I need the axle for a caster with a steel wheel, two casters to a machine and 200 machines a year, so 400 axles.

The fork has two cheeks, each 10 thick, with 21 between their inner faces and a 15 mm reamed hole through both. Between them sits the wheel's sintered bronze bush, 15 bore and 20 long, which turns on the axle. The axle itself must neither turn nor creep sideways, and nothing may stick out beyond the cheeks, since the fork swivels close to people's feet. It goes in from one side, after the wheel is in place.

The load is 880 N standing and 950 N when the wheel meets a 3 mm floor step. The caster moves rarely and slowly.

Strength is no issue: 950 N in the middle of a 21 mm span gives 5 N·m, or 15 MPa in a 15 mm pin. The bush's bore sets the diameter, and the work lies in the fits.

Most of the length is 14.94, which slips through the first cheek and the bush into the second cheek, and gives the bush 0.06 of play. The last 7 mm to go in grows to 15.05 and presses into the first cheek, so the pin holds itself without a clip or thread. A short taper leads into the press fit, and the leading end has a 0.5 chamfer.

At 35 long it fills 7 mm of each cheek and ends 3 mm inside their outer faces. It is turned from C45 bar and blackened.

The part in FreeCAD (millimetres):

```python
"""Front axle."""

import FreeCAD as App
import Part
from FreeCAD import Vector

AXLE_D = 15
AXLE_PLAY = 0.06
PRESS = 0.05
FRONT = dict(gap=21, axle=35)


def turned(*profile):
    points = [Vector(x, 0, z) for x, z in profile]
    face = Part.Face(Part.makePolygon(points + points[:1]))
    return face.revolve(Vector(0, 0, 0), Vector(0, 0, 1), 360)


def axle_profile(caster):
    """Slips through the first cheek and the bush into the second cheek; its thick end, at z = 0, is pressed into the first."""
    run, tight, length = (AXLE_D - AXLE_PLAY) / 2, (AXLE_D + PRESS) / 2, caster["axle"]
    seat = (length - caster["gap"]) / 2
    return [(0, length), (run - 0.5, length), (run, length - 0.5), (run, seat), (tight, seat - 0.5), (tight, 0)]


result = turned(*axle_profile(FRONT), (0, 0))
Part.show(result)
```
